- Upright pipe beside a diffusion pump's boiler, through which oil is filled, checked and drained.
- Datum: axis of the level drain tube that joins it from the boiler. That tube is 14 mm outside with an 8 mm bore.
- Oil stands 11 to 16.5 mm above the datum.
- Each end is closed by an M12 × 1.5 plug, 12 mm long under its head, on a bonded seal 18 mm across and 1.5 mm thick. Plugs are tightened with up to 45 Nm.
- The upper plug carries a 5 mm dipstick. For its marks to read true, the plug's inner end must sit 34 mm above the datum.
- The pump may be set down on a bench 55 mm below the datum; the lower plug needs room for a key.
- Hot silicone oil and vacuum inside, air outside.
- 300 pumps a year, one pipe each.

Filling from above and draining from below need one pipe with a thread at each end. I turn it from 20 mm 304L bar, 70 mm long, with a 10.5 mm bore that is also the tapping size for M12 × 1.5.

The upper face stands 44.5 mm above the drain tube. With the 1.5 mm seal, that puts the plug's end at 34 mm, and the mouth stays well above the oil. The lower face is 25.5 mm below the tube, which leaves about 25 mm under the plug's head. That is too little for an ordinary key: for the plug's 6 mm hexagon socket its short arm is at least 32 mm long, and it cannot enter while the pump is on the bench. The plug needs a key with its short arm cut to 22 mm.

The diameter follows from two seats. After its 0.5 mm chamfer the end face is 19 mm across and carries the whole 18 mm seal. The socket for the drain tube has a flat floor 6.5 mm from the axis and is closed all round. On an 18 mm bar its edges would lie only 5.3 mm from the axis, level with the bore.

The weld at the socket carries the 45 Nm of tightening; its strength is to be tested.

CAD program (OpenSCAD, mm):

```openscad
// Standpipe, upright along z. The origin is the middle of its lower face,
// 25.5 mm below the drain tube's axis; the tube's socket faces -x, to the boiler.
// Sizes ending in _Z are heights above the bench: those from SHIELD_Z to FLOOR_Z
// add up the parts under the oil, to find the height of the drain tube.

$fn = 96;

eps = 0.01;

PITCH = 1.5;  // M12 is fine
WELD_PLAY = 0.5;
SHIELD_Z = 1;
DIMPLE = 5.5;  // sinks the shield screw, so that the pump stands on a bench
LONG_NUT_H = 20;
CLAMP_T = 4;
HEATER_H = 12;
CLAMP_SPRINGS = 3;
CLAMP_SPRING_H = 1;  // 1.25 high when free; they keep 1 kN on the heater
LONG_NUT_Z = SHIELD_Z + DIMPLE;
CLAMP_Z = LONG_NUT_Z + LONG_NUT_H + CLAMP_SPRINGS * CLAMP_SPRING_H;
HEATER_Z = CLAMP_Z + CLAMP_T;
BOILER_Z = HEATER_Z + HEATER_H;
FLOOR_T = 8;
FLOOR_Z = BOILER_Z + FLOOR_T;
DRAIN_Z = FLOOR_Z + 2;
DRAIN_D = 14;
DRAIN_WALL = 3;
DRAIN_BORE = DRAIN_D - 2 * DRAIN_WALL;
PIPE_D = 20;
PIPE_Z = 30;
PIPE_H = 70;
PIPE_SEAT = 6.5;
PLUG_DEPTH = 14;

// A place whose z axis points away from the pipe's axis, with y up.
module radial(azimuth, r, z) {
    rotate([0, 0, azimuth]) translate([r, 0, z]) rotate([90, 0, 90]) children();
}

// A cylinder with both rims chamfered.
module chamfered_cylinder(r, h, c) {
    rotate_extrude()
        polygon([[0, 0], [r - c, 0], [r, c], [r, h - c], [r - c, h], [0, h]]);
}

module pipe() {
    difference() {
        chamfered_cylinder(PIPE_D / 2, PIPE_H, 0.5);
        translate([0, 0, -eps]) cylinder(r = (12 - PITCH) / 2, h = PIPE_H + 2 * eps);

        // M12 x 1.5 for drain and filler plugs
        for (z = [-eps, PIPE_H - PLUG_DEPTH])
            translate([0, 0, z]) cylinder(r = 6, h = PLUG_DEPTH + eps);

        radial(180, PIPE_SEAT, DRAIN_Z - PIPE_Z) {
            cylinder(d = DRAIN_D + WELD_PLAY, h = 5);
            translate([0, 0, -PIPE_SEAT]) cylinder(d = DRAIN_BORE, h = PIPE_SEAT + eps);
        }
    }
}

pipe();
```
